Under a robot's 8 mm aluminium floor, two beams carry the pull of its folding waist out to the hull sides. This is one of them; x is measured from the robot's middle.

- The waist's 12 mm foot stands on the floor above, with M8 threads over the beam at x = ±70 mm. Its screws enter from below.
- Hull sides stand on the floor from x = ±189 to ±197 mm.
- Worst load: 7.3 kN up or down at one of the two screws.
- The second beam runs parallel, 90 mm away between centres.
- Stones pass beneath: nothing lower than 45 mm under the floor, screw heads included.
- Wet and muddy. 40 a year.

The depth limit rules out a tall beam, so I use 50 x 30 x 3 mm box tube in 6061-T6, sawn to 380 mm so that its ends just reach under the hull sides. It is welded beneath the floor and works together with it.

At x = ±70 the lower wall has 14 mm holes and the upper wall 9 mm ones. An M8 cap screw goes in through the bottom and clamps only the upper wall, so its head hides inside and the tube is not crushed. The same pair of holes at ±158 takes a screw and nut, which relieve the weld ends of peeling.

One screw at 7.3 kN bends the beam with 7.3 × 123 × 263 / 386 = 612 N m. With a 50 mm strip of floor, the modulus at the holes is about 4,600 mm³, giving 133 MPa. The parent metal bears that; the weld-softened zones need a load test.

The part in CadQuery (millimetres):

```python
"""Cross member. Carries the waist's moment to the sides; z runs along it and is the brief's x, +y is up, and the screws go in through its lower wall."""

import cadquery as cq

CLEAR = {3: 3.4, 4: 4.5, 5: 5.5, 6: 6.6, 8: 9.0, 10: 11.0}
CAP_HEAD = {3: 5.5, 4: 7.0, 5: 8.5, 6: 10.0, 8: 13.0}
HULL_X = 197
CROSS_MEMBER = (50, 30, 3)
CROSS_L = 2 * HULL_X - 14
CROSS_X = 158  # a screw and nut near each end of a tube take the peel off its seams
FOOT_X = 70

width, height, wall = CROSS_MEMBER
member = (
    cq.Workplane("XY")
    .rect(width, height)
    .rect(width - 2 * wall, height - 2 * wall)
    .extrude(CROSS_L / 2, both=True)
)
for sense, d in ((1, CLEAR[8]), (-1, CAP_HEAD[8] + 1)):
    holes = (
        cq.Workplane("XZ", origin=(0, sense * height / 2, 0))
        .pushPoints([(0, side * x) for x in (FOOT_X, CROSS_X) for side in (1, -1)])
        .circle(d / 2)
        .extrude(sense * wall)
    )
    member = member.cut(holes)

result = member
```
